The battery of a small racing quadcopter hangs under its frame, and pupils swap it between heats. This piece holds it in place and guards it on landing. Depths are from the frame's underside, distances from the craft's centre.

- Pack: 24 mm wide, 45 mm long and 14 mm high, centred 2.5 mm forward. Its leads leave at the rear.
- Two foam pads, 20 x 8 x 3 mm, go above the pack and squeeze to 2 mm.
- A 13 x 1.5 mm strap crosses at the centre between pads, over the pack, leaves by both sides, and comes back under the pack to carry it.
- Four M2 screws come up on a 33.5 mm square, through 4.1 mm holes in the frame. The lowest 1.5 mm of each hole is free for locating.
- The craft's feet reach 24 mm down. The frame's arms bend for good after 2.6 mm, so this piece must touch the floor first.
- The pack must never touch the floor.
- 3,000 a year; no slides in the mould.

Landing fixes the depth: the posts end 22 mm down, so they touch after 2 mm of the arms' 2.6 mm. The pack's underside hangs at 1.5 + 2 + 14 = 17.5 mm, which keeps it 4.5 mm above the posts' ends. The strap under it reaches down to 17.5 + 1.5 = 19 mm, still 3 mm above them.

I mould it in unfilled PA6, which takes knocks. The floor is 1.5 mm thick with a window in the middle to save mass. Four angled corner posts box the pack in with 0.4 mm of play on each side, and run on past it as skids. Each narrows towards the ground, where it still measures about 5 mm along each side.

Between the posts the sides are open, 15 mm wide at the floor, for the strap. The ends are open by 11 mm, and the leads leave by the rear one. Lugs 6 mm wide reach out to the four screws, each with a 4 mm spigot that enters the frame. The posts draft 0.6° along the mould's single pull.

The part in CadQuery (millimetres):

```python
"""Cradle. z = 0 is the frame's underside. Four corner posts box the pack in, and run on past it as skids; the strap leaves by the sides and the leads by the rear."""

import cadquery as cq

M2_CLEAR = 2.2
FRAME_Z = 24
SPIGOT_D = 4
SPIGOT_H = 1.2
STACK = 33.5  # square of the four M2 screws
RAIL_BOSS_D = 6
PACK = (24, 45, 14)
PACK_Y = 2.5
CRADLE_T, CRADLE_R, CRADLE_DRAFT, PACK_PLAY, CRADLE_WINDOW = 1.5, 2.5, 0.6, 0.4, (19, 21)
CRADLE_W, CRADLE_L = (size + 2 * (PACK_PLAY + CRADLE_T) for size in PACK[:2])
SKID_Z, SKID_W, LEAD_GAP, STRAP_GAP = 2, 5, 11, 15  # the skids meet the floor before the arms yield
COLUMNS = [(x * STACK / 2, y * STACK / 2) for x, y in ((1, 1), (-1, 1), (-1, -1), (1, -1))]


def rounded_rect(width, length, radius):
    return cq.Sketch().rect(width, length).vertices().fillet(radius)


sole, front, rear = SKID_Z - FRAME_Z, PACK_Y + CRADLE_L / 2, PACK_Y - CRADLE_L / 2

# Drafted walls, open below
posts = (
    cq.Workplane("XY", origin=(0, PACK_Y, -CRADLE_T))
    .placeSketch(rounded_rect(CRADLE_W, CRADLE_L, CRADLE_R))
    .extrude(sole + CRADLE_T, taper=CRADLE_DRAFT)
)
pocket = (
    cq.Workplane("XY", origin=(0, PACK_Y, -CRADLE_T))
    .placeSketch(rounded_rect(CRADLE_W - 2 * CRADLE_T, CRADLE_L - 2 * CRADLE_T, CRADLE_R - CRADLE_T))
    .extrude(sole, taper=-CRADLE_DRAFT)
)

# Gaps for the strap and the leads leave the four corner posts
strap_gap = (
    cq.Workplane("YZ")
    .polyline([(rear + SKID_W, sole), (front - SKID_W, sole), (STRAP_GAP / 2, -CRADLE_T), (-STRAP_GAP / 2, -CRADLE_T)])
    .close()
    .extrude(CRADLE_L, both=True)
)
lead_gap = (
    cq.Workplane("XZ")
    .polyline([(SKID_W - CRADLE_W / 2, sole), (CRADLE_W / 2 - SKID_W, sole), (LEAD_GAP / 2, -CRADLE_T), (-LEAD_GAP / 2, -CRADLE_T)])
    .close()
    .extrude(CRADLE_L, both=True)
)
posts = posts.cut(pocket).cut(strap_gap).cut(lead_gap)

# Floor with its window and the two screw bars
window = (
    cq.Workplane("XY", origin=(0, PACK_Y, 0))
    .placeSketch(rounded_rect(*CRADLE_WINDOW, CRADLE_R))
    .extrude(-CRADLE_T)
)
bars = (
    cq.Workplane("XY")
    .rarray(1, STACK, 1, 2)
    .slot2D(STACK + RAIL_BOSS_D, RAIL_BOSS_D)
    .extrude(-CRADLE_T)
)
floor = (
    cq.Workplane("XY", origin=(0, PACK_Y, 0))
    .placeSketch(rounded_rect(CRADLE_W, CRADLE_L, CRADLE_R))
    .extrude(-CRADLE_T)
    .cut(window)
    .union(bars)
)
# The inside corners, where the bars leave the plate's sides
floor = (
    floor.edges("|Z")
    .filter(
        lambda e: abs(abs(e.Center().x) - CRADLE_W / 2) < 0.5
        and abs(e.Center().y) < (STACK + RAIL_BOSS_D) / 2 + 0.1
    )
    .fillet(1)
)

# Spigots and screw holes
cone = cq.Solid.makeCone(SPIGOT_D / 2, SPIGOT_D / 2 - 0.1, SPIGOT_H)
spigots = cq.Workplane("XY").pushPoints(COLUMNS).eachpoint(lambda loc: cone.moved(loc))

result = (
    posts.union(floor)
    .union(spigots)
    .copyWorkplane(cq.Workplane("XY", origin=(0, 0, SPIGOT_H)))
    .pushPoints(COLUMNS)
    .hole(M2_CLEAR)
)
```
